- Job: joins an upright steel rail to the underside of a robot's foot plate, at three places per foot. 600 a year.
- Datum: the rail's M5 thread, on the rail's inner face. The thread goes through 5 mm of steel.
- The plate's underside is level and lies 11 mm above the datum. It has two M5 threads, 8.2 mm deep, 28 mm apart, centred on the datum and 10 mm behind the rail's face.
- The work surface is 20 mm below the datum; nothing, screw heads included, may touch it.
- In an emergency stop the joint carries about 0.8 kN, up or down.
- The fitter has hand tools and wants as few screw types as possible. Surroundings are dusty, with some spatter.

Two faces at a right angle and three screws make this a plain block, milled from 6061 bar and painted black. A bent bracket would flex at its corner; a block doesn't.

It measures 44 × 20 × 18 mm. The depth of 20 lets an M5×25 screw fill the rail's 5 mm thread and end flush. The height of 18 lets the same screw go 7 mm into the plate's 8.2 mm thread, so one screw type does all three places. The underside then lies 13 mm above the work, and a 5 mm screw head still clears it by 8.

The holes are 5.5 mm, which takes up the scatter between rail and plate. The cross hole runs midway between the upright ones with 8.5 mm of metal on each side. If the joint slips, 0.8 kN on one M5 screw is 800 / 14.2 = 56 MPa in shear.

CAD program (FreeCAD, mm):

```python
"""Rail lug. z points up from the middle of its underside; the rail's face lies at y = -10, and the datum, the rail's thread, at (0, -10, 7).
RAIL_Z, RAIL_SCREW_Z and FOOT_TOP are heights in the foot, where the work surface lies at PLATE_T."""

import FreeCAD as App
import Part
from FreeCAD import Vector

CLEARANCE = {2: 2.4, 2.5: 2.9, 3: 3.4, 4: 4.5, 5: 5.5, 6: 6.6, 8: 9}
PLATE_T = 8
RAIL_Z = (PLATE_T + 1, PLATE_T + 39)
RAIL_SCREW_Z = PLATE_T + 20
FOOT_TOP = RAIL_Z[1] + 4
FOOT_T = 12
LUG, LUG_PITCH = (44, 20, 18), 28

DOWN = Vector(0, 0, -1)


def cleared(at, along, thread, depth):
    above = 0.01
    return Part.makeCylinder(CLEARANCE[thread] / 2, depth + 2 * above, at - along * above, along)


LUG_Z = FOOT_TOP - FOOT_T - LUG[2]


def lug_holes():
    return [*(cleared(Vector(x, 0, LUG[2]), DOWN, 5, LUG[2]) for x in (-LUG_PITCH / 2, LUG_PITCH / 2)), cleared(Vector(0, -LUG[1] / 2, RAIL_SCREW_Z - LUG_Z), Vector(0, 1, 0), 5, LUG[1])]


part = Part.makeBox(*LUG, Vector(-LUG[0] / 2, -LUG[1] / 2, 0))
part = part.cut(lug_holes())

result = part
Part.show(result)
```
